- Base of a mini humbucking guitar pickup: carries the coil stack, hangs it on two height screws and grounds the metalwork.
- Datum: centre of the face that the magnet lies on, z = 0.
- On that face: magnet 54 x 10 x 3.2 mm; steel blade 53.5 x 3 mm at y = 6.55; two strips 52 x 2.4 mm at y = ±9.5. Coil bobbins start at z = 3.2.
- Six M3 x 0.5 pole screws at x = ±5, ±15, ±25, y = -6.5, adjusted in this part; tips reach z = -6.5.
- Cover slides over it: inside 64.4 x 26.3 mm, R2, rim at z = -1.8.
- Height screws at x = ±37.5, y = 0, each in a sleeve that stands on this part at z = -5.5: foot 5.1 mm across, spigot 3.4 x 0.6 mm.
- Braided output lead, 2.6 mm, anchored beyond the magnet's end.
- Room: 87 x 35 mm, down to z = -10.
- 100 N down on the cover's middle, no lasting bend.
- 6,000 a year.

The part must solder, carry threads and not short-circuit the magnet, so it is nickel silver strip, not steel. At this volume a progressive die pierces and bends it.

Each height screw takes 50 N, 7.8 mm from the root of a 9 mm wide ear. In 1 mm strip that is 390 / 1.5 = 260 MPa; quarter-hard strip yields at about 345.

The ears step down 5.5 mm, so their undersides are level with the lowest screw tips. Slots 1 mm wide beside each ear free its bend, R1.2 inside.

Sheet 1 mm thick holds only two turns of M3, so the pole holes are drawn into collars 0.8 mm deep, giving 3.6 turns.

Two raised edges, 52 mm long and 26.0 mm apart over their outer faces, leave 0.15 mm a side for solder inside the cover. They end 0.7 mm below the bobbins.

Ear holes of 3.6 mm locate the spigots. A 2.9 mm corner hole takes the braid, soldered all round.

The model, in CadQuery:

```python
"""Baseplate. Tray with two raised edges, six tapped collars and two stepped ears, which stand on z = 0."""

import cadquery as cq

POLES, POLE_PITCH, ROW_Y = 6, 10, 6.5
THREAD_D = 3
COVER_W = 27.3
COVER_T = 0.5
PLATE_L, PLATE_T, BEND_R, CORNER_R, SOLDER_GAP = 64, 1, 1.2, 1, 0.15
PLATE_W = COVER_W - 2 * (COVER_T + SOLDER_GAP)
LIP_L, LIP_H = 52, 3.5
LEG_X, EAR_SPAN, EAR_W, EAR_DROP, EAR_HOLE_D = PLATE_L / 2, 82, 9, 5.5, 3.6
RELIEF_W, RELIEF_DEPTH = 1, 2.8
COLLAR_D, COLLAR_H, COLLAR_R = 3.7, 0.8, 0.3  # for 3.6 turns of M3; the rounding of their mouths is left out
LEAD_HOLE_X, LEAD_HOLE_Y, LEAD_HOLE_D = 29.2, -8.1, 2.9
MOUNT_SPAN = 75
POLE_X = [(k - (POLES - 1) / 2) * POLE_PITCH for k in range(POLES)]
MOUNT_X = (-MOUNT_SPAN / 2, MOUNT_SPAN / 2)


def lips():
    """The baseplate's sheet, across its raised edges."""
    inside = (
        cq.Workplane("XY", origin=(0, 0, EAR_DROP + PLATE_T))
        .box(LIP_L, PLATE_W - 2 * PLATE_T, LIP_H, centered=(True, True, False))
        .edges("|X and <Z")
        .fillet(BEND_R)
    )
    return (
        cq.Workplane("XY", origin=(0, 0, EAR_DROP))
        .box(LIP_L, PLATE_W, LIP_H, centered=(True, True, False))
        .edges("|X and <Z")
        .fillet(BEND_R + PLATE_T)
        .cut(inside)
    )


def ears():
    """The baseplate's sheet, from ear to ear."""
    tip, outer, inner = EAR_SPAN / 2, LEG_X, LEG_X - PLATE_T
    top = EAR_DROP + PLATE_T
    outline = [
        (-tip, 0), (-tip, PLATE_T), (-outer, PLATE_T), (-outer, top),
        (outer, top), (outer, PLATE_T), (tip, PLATE_T), (tip, 0),
        (inner, 0), (inner, EAR_DROP), (-inner, EAR_DROP), (-inner, 0),
    ]

    def at_leg(edge):
        return abs(edge.Center().x) < LEG_X + PLATE_T

    return (
        cq.Workplane("XZ")
        .polyline(outline)
        .close()
        .extrude(EAR_W / 2, both=True)
        .edges("|Y and (not (<Z or >Z))")
        .filter(at_leg)
        .fillet(BEND_R)
        .edges("|Y and (<Z or >Z)")
        .filter(at_leg)
        .fillet(BEND_R + PLATE_T)
        .edges("|Z and (<X or >X)")
        .fillet(CORNER_R)
    )


bore = THREAD_D

plate = (
    cq.Workplane("XY", origin=(0, 0, EAR_DROP))
    .box(PLATE_L, PLATE_W - 2 * (BEND_R + PLATE_T), PLATE_T, centered=(True, True, False))
    .edges("|Z")
    .fillet(CORNER_R)
    .faces(">Z")
    .workplane(origin=(0, 0, 0))
    .rarray(PLATE_L, EAR_W + RELIEF_W, 2, 2)
    .slot2D(2 * RELIEF_DEPTH, RELIEF_W)
    .cutThruAll()
    .rarray(2 * LEG_X, 1, 2, 1)
    .rect(2 * (BEND_R + PLATE_T), EAR_W)
    .cutThruAll()
    .union(lips())
    .union(ears())
)

collars = (
    cq.Workplane("XY", origin=(0, 0, EAR_DROP - COLLAR_H))
    .pushPoints([(x, -ROW_Y) for x in POLE_X])
    .circle(COLLAR_D / 2)
    .extrude(COLLAR_H)
)
plate = (
    plate.union(collars)
    .edges("%CIRCLE")
    .filter(lambda e: abs(e.radius() - COLLAR_D / 2) < 1e-4 and abs(e.Center().z - EAR_DROP) < 1e-4)
    .fillet(COLLAR_R)
)

result = (
    plate.copyWorkplane(cq.Workplane("XY"))
    .pushPoints([(x, -ROW_Y) for x in POLE_X])
    .circle(bore / 2)
    .cutThruAll()
    .pushPoints([(x, 0) for x in MOUNT_X])
    .circle(EAR_HOLE_D / 2)
    .cutThruAll()
    .pushPoints([(LEAD_HOLE_X, LEAD_HOLE_Y)])
    .circle(LEAD_HOLE_D / 2)
    .cutThruAll()
)
```
